This top deck of a quadcopter's body ties four arm roots together and carries the avionics. Datum: the body's vertical axis, x across, y lengthwise, in mm.

- M4 screws enter the arm roots at (±53.7, ±84.9) and (±84.9, ±53.7), and run down to the legs at (±104.3, ±46) and (±124.3, ±46).
- M3 screws enter pillars at (±22, ±114), and boxes on top at (±32.5, ±56) and (±72, ±26.5).
- A 72 x 48 flight controller is stuck on at the centre. Leads with plugs rise on all four sides. From the boxes at x = ±72, more leads go down at (±100, ±3).
- A key must reach leg screws below at (±104.3, ±74) and (±124.3, ±74).

Each arm loads its two screws with 1,300 N in the deck's plane. Stay within 135 in x, 140 in y and |x| + |y| = 210, and clear of 9 mm bosses at (±123, 0) and (±70, ±128). It stays dry. 300 a year.

All the interfaces are holes in one plane and the arm loads lie in that plane, so a flat sheet does the job. I cut it by laser from 1.5 mm 7075-T6 and anodise it. An arm's 1,300 N on two M4 screws gives 650 / (4 x 1.5) = 108 MPa of bearing pressure, which this alloy carries easily.

The outline is 260 x 244 mm. Near the legs its edge steps in to x = 113, so a key passes outside it to the screws at x = 124.3. The inner ones are reached through 8 mm holes.

Slots of 40 x 12 mm beside the flight controller, and outside the boxes at x = ±72, let leads through with their plugs. Larger slots under the boxes and round holes near the corners take out weight. Screw holes have normal clearance, 4.5 mm for M4 and 3.4 mm for M3, so the deck settles on parts that are already fixed below.

CAD program (CadQuery, mm):

```python
"""Upper plate."""

import math
import cadquery as cq

CLEAR = {2: 2.4, 3: 3.4, 4: 4.5}
ARM_Z = 423
ARM_ANGLES = (45, 135, 225, 315)
WALL = 2
DECK_GAP, DECK_T = 45, 1.5
DECK = DECK_GAP / 2 + DECK_T
ROOT_R = 98
CAP_SCREWS = [(0, -22), (0, 22)]
STANDOFFS = [(x, y) for x in (-22, 22) for y in (-114, 114)]
BOXES = {"Datalink": ((0, -68), (56, 44, 19)), "Modem": ((0, 68), (56, 40, 14)), "Signal hub": ((-72, 0), (32, 44, 12)), "Payload regulator": ((72, 0), (32, 44, 14))}  # place, size
BOX_EAR = 4.5
DECK_SLOTS = ((0, -35), (0, 36), (46, 0), (-46, 0), (101, 0), (-101, 0))
SKID_X = 245
FOAM_D = 35
LEG_Y = 60
LEG_LEAN = 19
ROOF_Z = ARM_Z - DECK - WALL
LEG_L = (ROOF_Z - FOAM_D / 2) / math.cos(math.radians(LEG_LEAN))
LEG_TOP_X = SKID_X - LEG_L * math.sin(math.radians(LEG_LEAN))
LEG_SCREWS = [(x, y) for x in (-10, 10) for y in (-14, 14)]


def turned(points, z):
    """Points of an arm's plan, turned about the body's axis."""
    c, s = math.cos(math.radians(z)), math.sin(math.radians(z))
    return [(x * c - y * s, x * s + y * c) for x, y in points]


def both_sides(half):
    """An outline from its right half."""
    return [*half, *[(-x, y) for x, y in half[::-1] if x]]


LEG_TOPS = [(x, y) for x in (-LEG_TOP_X, LEG_TOP_X) for y in (-LEG_Y, LEG_Y)]
LEG_HOLES = [(x + dx, y + dy) for x, y in LEG_TOPS for dx, dy in LEG_SCREWS]
BRACE_HOLES, SHORT_LEG_HOLES = [(x, y) for x, y in LEG_HOLES if abs(y) < LEG_Y], [(x, y) for x, y in LEG_HOLES if abs(y) > LEG_Y]
DECK_HOLES = [p for a in ARM_ANGLES for p in turned([(ROOT_R + x, y) for x, y in CAP_SCREWS], a)]


def box_screws(name):
    (x, y), size = BOXES[name]
    return [(x + s * (size[0] / 2 + BOX_EAR), y - math.copysign(12, y)) if y else (x, y + s * (size[1] / 2 + BOX_EAR)) for s in (-1, 1)]


quarter = [(30, 122), (68, 109), (113, 87), (113, 58), (130, 53), (130, 39), (114, 33)]
thickness = DECK_T

result = (
    cq.Workplane("XY")
    .polyline(both_sides([*[(x, -y) for x, y in quarter], *quarter[::-1]]))
    .close()
    .extrude(thickness)
    .edges("|Z")
    .fillet(3)
    .faces(">Z")
    .workplane(origin=(0, 0, 0))
    .pushPoints([*BRACE_HOLES, *DECK_HOLES])
    .hole(CLEAR[4])
    .pushPoints([*STANDOFFS, *[p for name in BOXES for p in box_screws(name)]])
    .hole(CLEAR[3])
    .pushPoints([(x, y) for x in (-34, 34) for y in (-98, 98)])
    .hole(22)
    .pushPoints([(x, y) for x in (-104, 104) for y in (-26, 26)])
    .hole(10)
    .pushPoints([(x, y) for x, y in DECK_SLOTS if y])
    .slot2D(28 + 12, 12)
    .cutThruAll()
    .pushPoints([(x, y) for x, y in DECK_SLOTS if not y])
    .slot2D(28 + 12, 12, 90)
    .cutThruAll()
    .pushPoints([(0, -74), (0, 74)])
    .slot2D(16 + 24, 24)
    .cutThruAll()
    .pushPoints([(-72, 0), (72, 0)])
    .slot2D(12 + 18, 18, 90)
    .cutThruAll()
    .pushPoints([(x, y) for x, y in SHORT_LEG_HOLES if abs(x) < LEG_TOP_X])
    .hole(8)  # a key reaches the leg screws through these
)
```
